A floor robot's right drive wheel hangs on a swinging arm that also encloses its greased gears. From the pivot, x runs to the axle, y down, z outboard.

- Motor on the pivot: 24.4 x 30.8, face at z 0, pilot 6.4, two M2.5 holes 17 apart.
- The arm swings 24° in two chassis saddles, 2 wide, centred at z -20.1 and -2.3, bored to suit you.
- Gears 24.7 across turn on 2 x 12 pins at x 15 and 30. The last, 32 across, sits on the axle at x 49.5, z 7.7 to 12.1.
- Axle bushes: 8 across, 4 long.
- Tyre: z -0.6 to -17.6. Its hub is hollow, 39 across, down to z -9.3.
- A spring pulls 20 N on a 2 mm pin at (-2.8, -16.2), z 6.9.
- A drop switch is pressed at (2.6, 14.8).
- A cover closes the case at z 12.4.

Worst loads are 28 N at the tyre and 0.5 N m. Expect hair and dust. 200,000 a year.

Gear case and arm are one ABS moulding that draws along the axle, so every bore keeps its place to the others. The case follows circles of radius 13 at the pivot and 18.4 at the axle, with 1.5 mm walls and a 1.6 mm floor. That leaves about 0.7 mm at the tightest gear.

The motor sits in a sleeve 28.4 across and 21.6 long, which is also the pivot journal. It has 0.7° of draft, so the inner saddle must be bored smaller than the outer.

The inner bush sits on a boss that reaches into the hub, at z -9 to -5. The tyre's middle is at -9.1, only 2.1 mm from that bush's middle, so the 28 N hardly bends the axle. The second bush is 12.4 mm further out. Both seats have tapered mouths for pressing.

A lug 3.8 thick holds the spring's pin, and a small post on the lower side works the switch. Three more posts take the cover's screws.

CAD program (build123d, mm):

```python
"""Right arm."""

import math
from build123d import *

THIN = 1.6
DRAFT = 0.6
SIDES = (1, -1)  # right, left
PILOT_S = 1.75
PINION = (0.5, 12, 0.3)
FIRST = (0.5, 48, -0.3)
LAST_PINION, LAST = (0.6, 13, 0.3), (0.6, 52, -0.3)
CASE_H = 12.4
GEAR_PIN = 2
PIN_LOW = -0.3
PIN_MID = 0.9
PIN_HIGH = 1.6
MOTOR_D = 24.4
MOTOR_PILOT = 6.4
MOTOR_HOLES = 17


def centres(a, b):
    return a[0] * (a[1] + b[1]) / 2


def polar(r, angle, about=(0, 0)):
    return about[0] + r * math.cos(math.radians(angle)), about[1] + r * math.sin(math.radians(angle))


ARM_SLOPE = 10
STAGE = centres(PINION, FIRST)
ARM_L = 2 * STAGE + centres(LAST_PINION, LAST)
ARM_R, ARM_END_R, SLEEVE_D, SLEEVE_L = 13, 18.4, 28.4, 21.6
EAR_R, EAR_D, EAR_T, EAR_BOSS = 16.4, 5.4, 3.8, 5.8  # carries the spring's pin and ends the wheel's drop
FINGER = polar(15, ARM_SLOPE - 90)  # works the wheel-drop switch
ARM_SCREWS = [polar(15, 160), (35, -18.6), polar(20.2, 58, (ARM_L, 0))]
BUSH_D = 8
BUSH_L = 4
BUSH_Z = (-9, 3.4)


def disc(d, at=(0, 0)):
    return Face(Wire.make_circle(d / 2, Plane((at[0], at[1], 0))))


def discs(d, places):
    return [disc(d, at) for at in places]


def belt(*circles):
    """The face inside a belt round circles (x, y, radius), counter-clockwise."""
    pairs = list(zip(circles, circles[1:] + circles[:1]))
    out = [math.degrees(math.atan2(b[1] - a[1], b[0] - a[0]) - math.acos((a[2] - b[2]) / math.dist(a[:2], b[:2]))) for a, b in pairs]
    edges = []
    for (a, b), start, end in zip(pairs, out, out[1:] + out[:1]):
        edges.append(Edge.make_line(polar(a[2], start, a), polar(b[2], start, b)))
        edges.append(Edge.make_three_point_arc(*[polar(b[2], start + (end - start) % 360 * k / 2, b) for k in range(3)]))
    return Face(Wire(edges))


def faces_of(sketch):
    return [f for part in sketch for f in faces_of(part)] if isinstance(sketch, (list, tuple)) else list(sketch.faces())


def prism(sketch, start, end, draft=0, on=Plane.XY):
    """Solids of a sketch from start to end. With draft they are true at start and narrower at end."""
    way, solids = Vector(0, 0, end - start), []
    for face in faces_of(sketch):
        solid = Solid.extrude(Pos(0, 0, start) * face, way)
        if draft:
            walls = [f for f in solid.faces() if abs(f.normal_at().Z) < 0.5]
            solid = solid.draft(walls, Plane((0, 0, start), z_dir=way), draft)
        solids.append(on.location * solid)
    return solids


def pad(sketch, start, end, draft=DRAFT, on=Plane.XY):
    add(prism(sketch, start, end, draft, on))


def pocket(sketch, start, end, draft=DRAFT, on=Plane.XY):
    add(prism(sketch, start, end, draft, on), mode=Mode.SUBTRACT)


def holes(d, places, start, end, on=Plane.XY):
    pocket(discs(d, places), start, end, 0, on)


EAR = polar(EAR_R, 90 + ARM_SLOPE)


def arm_outline(more=0):
    return belt((0, 0, ARM_R + more), (ARM_L, 0, ARM_END_R + more))


def motor_face(x):
    """Pilot and screw holes for a 370 motor."""
    holes(MOTOR_PILOT + 0.1, [(x, 0)], -1, THIN)
    holes(2.7, [(x, s * MOTOR_HOLES / 2) for s in SIDES], -1, THIN)


def make_left_arm():
    """Gear case and swing arm in one. x runs from the pivot to the axle, z outboard."""
    pins, axle = [(STAGE, 0), (2 * STAGE, 0)], [(ARM_L, 0)]
    with BuildPart() as arm:
        pad(arm_outline() + discs(EAR_D, ARM_SCREWS + [FINGER]), 0, CASE_H)
        pad(belt((*polar(ARM_R - 1, 90 + ARM_SLOPE), EAR_D / 2), (*EAR, EAR_D / 2)), 0, EAR_T, 0)
        pad(disc(4.6, EAR), EAR_T, EAR_BOSS, 1)
        pad(disc(SLEEVE_D + 1.6) + disc(5, pins[0]), 0.8, -1.1, 0)
        pad(disc(SLEEVE_D), -1.1, -SLEEVE_L, 0.7)
        pocket(disc(MOTOR_D + 0.2), 0, -SLEEVE_L, -DRAFT)
        pocket(arm_outline(-1.5), CASE_H, THIN)
        pad(disc(11.4, axle[0]), THIN, BUSH_Z[1] + BUSH_L)
        pad(disc(11.6, axle[0]), 0, BUSH_Z[0])
        pad(disc(4.2, pins[1]), THIN, 4.6, 1)
        pad(disc(5, pins[0]), THIN, 1.9, 0)
        motor_face(0)
        for at, floor in zip((pins[0], EAR, pins[1]), (PIN_LOW, PIN_MID, PIN_HIGH)):
            holes(GEAR_PIN - 0.02, [at], floor, EAR_BOSS)
        for z in BUSH_Z:
            pocket(discs(5.5, axle), 0.4, z, -1)
            holes(BUSH_D - 0.06, axle, z, z + BUSH_L)
        for mouth, way in ((BUSH_Z[0], 1), (BUSH_Z[1] + BUSH_L, -1)):
            pocket(discs(BUSH_D + 0.55, axle), mouth, mouth + way * 1.3, 15)  # lead-in
        pocket(discs(PILOT_S, ARM_SCREWS + [FINGER]), CASE_H, 1.2)
    return arm.part


with BuildPart() as arm:
    add(make_left_arm().mirror(Plane.XZ))

result = arm.part
```
